Design the level outer link of a hand-guided lifting arm. At one end a round pad, 130 mm across, sits on its top; the pad's centre is the elbow axis and your datum. A flange 200 mm across sits under it, 1,000 mm out, and carries the tool. Load, tool and swivel hang there, 150 kg together.

If the arm is folded too hard, a 30 mm buffer meets one flank or the other, 145 mm out, with up to 8 kN. The buffers are set for flanks 30 mm off the centre line. An air conduit runs along the underside on three M5 clips, 260, 520 and 780 mm out. 120 a year, for indoor use.

At the edge of the elbow's pad, 65 mm out, the load makes 150 x 9.81 x 0.935 = 1.4 kN m. A buffer blow adds about 1.0 kN m sideways at 145 mm. The two are so alike that a square tube suits, and the buffers' setting makes it 60 mm wide.

With a 5 mm wall, 60 x 60 has a section modulus of 16.8 cm³. The load alone gives 83 MPa, and load and blow together about 135 MPa in one corner, 145 mm out. S355 hollow section carries that well, and the wall takes an M5 thread directly, so the conduit's clips need no nuts.

The tube is sawn to 1,100 mm. It runs 50 mm past each axis, so pad and flange can be welded along both its sides beyond their centres. The three clip holes in the underside are all the machining there is.

CAD program (CadQuery, mm):

```python
"""Forearm."""

import cadquery as cq

FOREARM = 1000
ARM_TUBE = 60
FOREARM_WALL = 5
FOREARM_OVERHANG = 50
FOREARM_CLIP_X = (260, 520, 780)


def hollow_section(wide, high, thickness, length):
    """Cold-formed hollow section, EN 10219."""
    start = cq.Workplane("YZ", origin=(-FOREARM_OVERHANG, 0, 0))
    outer = start.rect(wide, high).extrude(length).edges("|X").fillet(2 * thickness)
    inner = (
        start.rect(wide - 2 * thickness, high - 2 * thickness)
        .extrude(length)
        .edges("|X")
        .fillet(thickness)
    )
    return outer.cut(inner)


tube = (
    hollow_section(ARM_TUBE, ARM_TUBE, FOREARM_WALL, FOREARM + 2 * FOREARM_OVERHANG)
    .copyWorkplane(cq.Workplane("XY", origin=(0, 0, -ARM_TUBE / 2)))
    .pushPoints([(x, 0) for x in FOREARM_CLIP_X])
    .circle(5 / 2)
    .cutBlind(FOREARM_WALL)
)

result = tube
```
